Something has to hold a motor's front bearing in its flange, so that the shaft cannot move backward under an axial push of 310 N.

- The bearing's outer ring is 72 mm across and stands 0.2 mm proud of the flange's four screw bosses.
- The bosses have M4 threads on a 93 mm circle, at 45 degrees to the vertical.
- The inner ring, up to 47 mm across, and a shaft collar of 45 mm turn in the middle and must not be touched.
- Coil heads begin 6 mm behind the bosses, outside 36 mm radius; between them, at the screws, there is room for the heads.
- An insulating rim stands at 57 mm radius.

It lives inside the motor, at up to 125 °C. Numbers are modest: 3,000 a year.

A flat ring does this job, and 3,000 a year do not call for a stamping tool: it is laser-cut from 3 mm S235, tumbled and zinc-plated.

The 64 mm bore overlaps the outer ring by 4 mm all round, yet stays 8.5 mm clear of the turning inner ring. Outside it measures 105 mm, which leaves 3.75 mm of metal beyond each 4.5 mm screw hole and keeps it inside the insulating rim.

Because the bearing stands 0.2 mm proud, the plate touches the ring before the bosses. Tightening the four screws bends it slightly, so it always clamps the bearing and leaves no end play. At 3 mm it is stiff enough to spread that clamping between the screws, and still thin enough to leave about 3 mm to the coils. The 310 N push is only about 80 N a screw.

The model, in CadQuery:

```python
"""Bearing retainer."""

import cadquery as cq

RETAINER_OUT, RETAINER_IN, RETAINER_T, RETAINER_CIRCLE = 105, 64, 3, 93
CLEARANCE = {2.5: 2.9, 3: 3.4, 4: 4.5, 5: 5.5}

retainer = (
    cq.Workplane("XY")
    .circle(RETAINER_OUT / 2)
    .circle(RETAINER_IN / 2)
    .polarArray(RETAINER_CIRCLE / 2, 45, 360, 4)
    .circle(CLEARANCE[4] / 2)
    .extrude(RETAINER_T)
)

result = retainer
```
